- Finger grip for a filter slider inside a camera cabinet; it also stops the slider at both ends of its travel.
- Datum: the slider's front face, "out" being toward the user.
- Slider: plastic, with an M4 thread 9 mm deep at right angles to that face.
- Track wall: 1 mm steel, from 0.5 to 1.5 mm out, and up to 0.5 mm nearer or farther as the slider shifts in its track.
- The wall has a slot 113 mm long and 6.2 mm high with round ends. The slider must stop 54 mm each side of centre.
- Load: up to 12 N sideways from one finger, anywhere on the grip.
- One per cabinet, 500 cabinets a year.

Slot length and travel fix the stem: 113 - 2 x 54 = 5 mm. In the 6.2 mm slot that leaves 0.6 mm above and below, so the stem doesn't rub on the way.

The knob is turned from 6061 aluminium bar in one piece, so stem, thread and grip share an axis. The stem is 2.5 mm long. It carries the grip past the wall with 1 mm to spare, and 0.5 mm when the slider sits farthest back.

The grip is 12 mm in diameter and 12 mm long, enough for finger and thumb, with a 1 mm chamfer at its outer end.

The M4 end reaches 8 mm into the 9 mm thread, so the stem's shoulder seats on the slider before the screw bottoms. A 3 mm undercut, 1.2 mm long, gives the threading tool its run-out and is the weakest section. With 12 N at the tip it sees 12 x 15.7/(π x 3³/32) = 71 MPa, far below the alloy's yield.

The part in CadQuery (millimetres):

```python
"""Slider knob."""

import cadquery as cq

STEM_D = 5
STEM_L = 2.5
STEM_THREAD = 8
GRIP_D = 12
GRIP_L = 12
UNDERCUT_D, UNDERCUT_L = 3, 1.2

result = (
    cq.Workplane("XY")
    .workplane(offset=STEM_L)
    .circle(GRIP_D / 2)
    .extrude(GRIP_L)
    .faces("<Z")
    .workplane()
    .circle(STEM_D / 2)
    .extrude(STEM_L)
    .faces("<Z")
    .workplane()
    .circle(UNDERCUT_D / 2)
    .extrude(UNDERCUT_L)
    .faces("<Z")
    .workplane()
    .circle(4 / 2)
    .extrude(STEM_THREAD - UNDERCUT_L)
    .faces("<Z")
    .edges()
    .chamfer(0.5)
    .faces(">Z")
    .edges()
    .chamfer(1)
)
```
